In an oven door's hinge, a slotted steel link, 2 mm thick with a 6.2 mm slot, slides and tilts on a fixed pin, and the slot's end strikes that pin to stop the open door. The pin stands in a 2 mm steel plate, on an ear 15 mm wide. Between plate and link the door's 2 mm arm needs its own layer, with 0.3 mm of play on every side, so the link's middle runs 3.6 mm from the plate. Beyond the link there are 8 mm of room. The pin must keep the link from slipping off, and takes 125 N when someone leans on the door. It is never taken out, and the air is warm; 40,000 a year.

Since it is never removed, the pin can be riveted into its plate, which saves a thread and cannot shake loose. Headed from wire in two blows, it wastes almost nothing, and soft C10C steel lets itself be peened afterwards.

The bearing part is 6 mm across, which leaves 0.2 mm of play in the slot. Its length is two sheets of 2 mm and three gaps of 0.3 mm, so 4.9 mm. A head 10 mm across and 1.8 mm high keeps the link on.

A 4.5 mm tenon goes through the plate, and its end is peened to 6.5 mm. The shoulder between the two diameters bears on the plate, so riveting cannot squeeze the moving sheets. The weakest section is that tenon: 125 N × 3.6 mm / 8.9 mm³ gives 50 MPa, which is low for this steel. Zinc plating before assembly protects it from rust.

The part in build123d (millimetres):

```python
"""Guide pin."""

from build123d import *

HINGE_T = 2
HINGE_GAP = 0.3
PIN_D = 6
PIN_HEAD_D = 10
PIN_HEAD_H = 1.8
TENON_D = 4.5
PEEN_D = 6.5
PEEN_H = 1.2
GUIDE_SHOULDER = 2 * HINGE_T + 3 * HINGE_GAP


def pin_section(shoulder, peened=True):
    """Half the section of a shouldered pin, whose tenon stands on z = 0; before it is peened, the tenon is longer."""
    tail = PEEN_H * (PEEN_D / TENON_D) ** 2
    end = [(TENON_D / 2, HINGE_T), (PEEN_D / 2, HINGE_T), (PEEN_D / 2, HINGE_T + PEEN_H), (0, HINGE_T + PEEN_H)] if peened else [(TENON_D / 2, HINGE_T + tail), (0, HINGE_T + tail)]
    head = -shoulder - PIN_HEAD_H
    return [(0, head), (PIN_HEAD_D / 2 - 0.6, head), (PIN_HEAD_D / 2, head + 0.6), (PIN_HEAD_D / 2, -shoulder), (PIN_D / 2, -shoulder), (PIN_D / 2, 0), (TENON_D / 2, 0), *end]


shoulder = GUIDE_SHOULDER
peened = True

with BuildPart() as pin:
    with BuildSketch(Plane.XZ):
        Polygon(*pin_section(shoulder, peened), align=None)
    revolve(axis=Axis.Z)

result = pin.part
```
